- Keeps stray light inside an instrument's housing from reaching a photodiode from the side.
- The photodiode sits on a circuit board, facing a flat painted steel wall with a window in it. The gap between wall and board is 6.8 mm.
- Datum: the photodiode's centre. The board is 42 mm wide and reaches 20 mm up and 36 mm down.
- Two round standoffs, 4.2 mm across, join board and wall 15 mm to the left and right. The window is 22 mm across, centred on the datum.
- A plug sits between board and wall at the middle of the board's lower edge. Its lead goes down, and the two need a passage 14 mm wide.
- The board is screwed on after this part is in place, and must not be bent by it.
- No motion; dry, 5 to 40 °C.
- 2,000 a year.

Light can only come in through the gap round the board's edge, so a soft frame that fills this gap is enough; the board itself closes the back. I cut it from black self-adhesive foam with a steel-rule die and stick it to the wall.

The foam is 10 mm thick. Screwing the board down squeezes its inner edge to 6.8 mm, about a third, which takes up unevenness without a hard push on the board.

The opening is 36 x 50 mm, so the frame lies 3 mm under the board's edges all round. That still leaves 0.9 mm to the standoffs. Each side of the frame is 10 mm wide, as wide as it is thick, so it doesn't lean over when pressed.

The lower side has a 14 mm gap for the plug and its lead. Some light can enter there, but the gap faces down and lies more than 30 mm from the photodiode.

The model, in FreeCAD:

```python
"""Detector shroud."""

import FreeCAD as App
import Part
from FreeCAD import Vector

DETECTOR_W = 42
DETECTOR_UP = 20
DETECTOR_DOWN = 36
SHROUD_T, SHROUD_LAP = 10, 3

half, low, high = DETECTOR_W / 2 - SHROUD_LAP, SHROUD_LAP - DETECTOR_DOWN, DETECTOR_UP - SHROUD_LAP
side = [(7, low - SHROUD_T), (half + SHROUD_T, low - SHROUD_T), (half + SHROUD_T, high + SHROUD_T)]
inside = [(7, low), (half, low), (half, high)]
outline = side + [(-x, y) for x, y in side[::-1] + inside] + inside[::-1]
profile = Part.makePolygon([Vector(x, y, 0) for x, y in outline + outline[:1]])
shroud = Part.Face(profile).extrude(Vector(0, 0, SHROUD_T))

result = shroud
Part.show(result)
```
